A cyan light on the front of a guide robot needs a cover that spreads its glow and closes the slot it shines through. The slot is 8.5 mm wide; its centre line rises at 72 mm on each side of the middle from height 413, and crosses at 450 with 10 mm bends. The 12 V, 1 W light strip's lit face is level with the body's outer surface, which curves from 167 mm ahead of the neck's axis at the middle to about 153 at the legs. A ring's top lies at 400, and heights are from the floor. Visitors may brush against it indoors, and the yearly need is 150.

The cover must pass light and fit a curved body, in numbers that don't pay for a mould. I print it in tinted, translucent resin, which diffuses the light by itself.

It is an arch 156 mm wide with a band of 12 mm. On the straights this laps the 8.5 mm slot by 1.75 mm on each side, enough for a bond line and to hide the slot's edges. The outer corners have a 12 mm radius, which still covers the light's bends. The legs run down to 400.5 mm, past the slot's ends and half a millimetre above the ring.

The back follows the body at 0.2 mm, the room for the bond. The front stands 3.5 mm proud, so the section is 3.3 mm thick and the arch catches the eye from the side too.

CAD program (CadQuery, mm):

```python
"""Light arch."""

import math
import cadquery as cq

BOND = 0.2  # glue line
SHELL_DRAFT = 2  # the torso leaves its forming tools
RING_Z = (382, 400)
TORSO = [  # z, half width, front, back, fullness
    (370, 172, 168, 178, 2.3), (400, 161, 167, 164, 2.3), (430, 155, 167, 151, 2.3),
    (470, 151, 168, 138, 2.3), (520, 152, 171, 131, 2.25), (580, 158, 174, 130, 2.2)]
ARCH_HALF, ARCH_Z, ARCH_BAND, ARCH_PROUD = 78, 456, 12, 3.5


def tan(angle):
    return math.tan(math.radians(angle))


def polar(radius, angle):
    return radius * math.cos(math.radians(angle)), radius * math.sin(math.radians(angle))


def blend(rows, z):
    """The sizes at height z, on curves that pass through the rows and never overshoot them."""
    def rate(i, c):
        i = min(max(i, 0), len(rows) - 2)
        return (rows[i + 1][c] - rows[i][c]) / (rows[i + 1][0] - rows[i][0])

    def slope(i, c):
        p, q = rate(i - 1, c), rate(i, c)
        return 2 * p * q / (p + q) if p * q > 0 else 0

    k = min(max(sum(r[0] <= z for r in rows) - 1, 0), len(rows) - 2)
    h = rows[k + 1][0] - rows[k][0]
    t = (z - rows[k][0]) / h
    return [(1 + 2 * t) * (1 - t) ** 2 * rows[k][c] + t * (1 - t) ** 2 * h * slope(k, c)
            + t * t * (3 - 2 * t) * rows[k + 1][c] + t * t * (t - 1) * h * slope(k + 1, c) for c in range(1, len(rows[0]))]


def oval(angle, half, front, back, full):
    """A point of a section. Fullness 2 is an ellipse, 6 is nearly square."""
    c, s = polar(1, angle)
    r = (abs(c) ** full + abs(s) ** full) ** (-1 / full)
    return half * r * c, (front if s < 0 else back) * r * s


def torso(angle, z):
    half, front, back, full = blend(TORSO, z)
    x, y = oval(angle, half, front, back, full)
    return x - x / half * abs(y) * tan(SHELL_DRAFT), y


def offset_point(form, angle, z, out):
    """The point at height z that lies so far outside the form, measured square to its surface."""
    level = z
    for _ in range(4):
        (x, y), (xa, ya), (xz, yz) = form(angle, level), form(angle + 0.01, level), form(angle, level + 0.01)
        nx, ny, nz = (ya - y) * 0.01, (x - xa) * 0.01, (xa - x) * (yz - y) - (ya - y) * (xz - x)
        k = out / math.hypot(nx, ny, nz)
        level = z - nz * k
    return x + nx * k, y + ny * k, z


def levels(form, z0, z1, step):
    """Heights at even steps along the form's side: a loft through uneven sections bulges."""
    fine = [z0 + (z1 - z0) * k / 200 for k in range(201)]
    run = [0]
    for a, b in zip(fine, fine[1:]):
        run.append(run[-1] + math.dist((*form(0, a), a), (*form(0, b), b)))
    count = max(round(run[-1] / step), 4)
    spots = [(sum(r <= s for r in run) - 1, s) for s in (run[-1] * k / count for k in range(1, count))]
    return [z0, *(fine[i] + (fine[i + 1] - fine[i]) * (s - run[i]) / (run[i + 1] - run[i]) for i, s in spots), z1]


def skin(form, angles, span, out, inner):
    """The form lofted between two angles and two heights: a layer grown by out that reaches in to inner."""
    turn, rise = 3, 10
    count = max(round((angles[1] - angles[0]) / turn), 6)
    turns = [angles[0] + (angles[1] - angles[0]) * k / count for k in range(count + 1)]
    sections = []
    for z in levels(form, *span, rise):
        a, b = [cq.Edge.makeSpline([cq.Vector(*offset_point(form, t, z, d)) for t in turns], parameters=list(range(count + 1)))
                for d in (out, inner)]
        sections.append(cq.Wire.assembleEdges([
            a, cq.Edge.makeLine(a.endPoint(), b.endPoint()), b, cq.Edge.makeLine(b.startPoint(), a.startPoint())]))
    return cq.Solid.makeLoft(sections)


def arch_block(inset):
    return (
        cq.Workplane("XZ", origin=(0, 0, RING_Z[1] + 0.5))
        .rect(2 * (ARCH_HALF - inset), ARCH_Z - inset - RING_Z[1] - 0.5, centered=(True, False))
        .extrude(300)
        .edges("|Y and >Z")
        .fillet(max(ARCH_BAND - inset, 2))
    )


arch = arch_block(0).cut(arch_block(ARCH_BAND))
layer = skin(torso, (236, 304), (RING_Z[1] - 8, ARCH_Z + 8), ARCH_PROUD, BOND)

result = cq.Workplane(obj=layer).intersect(arch)
```
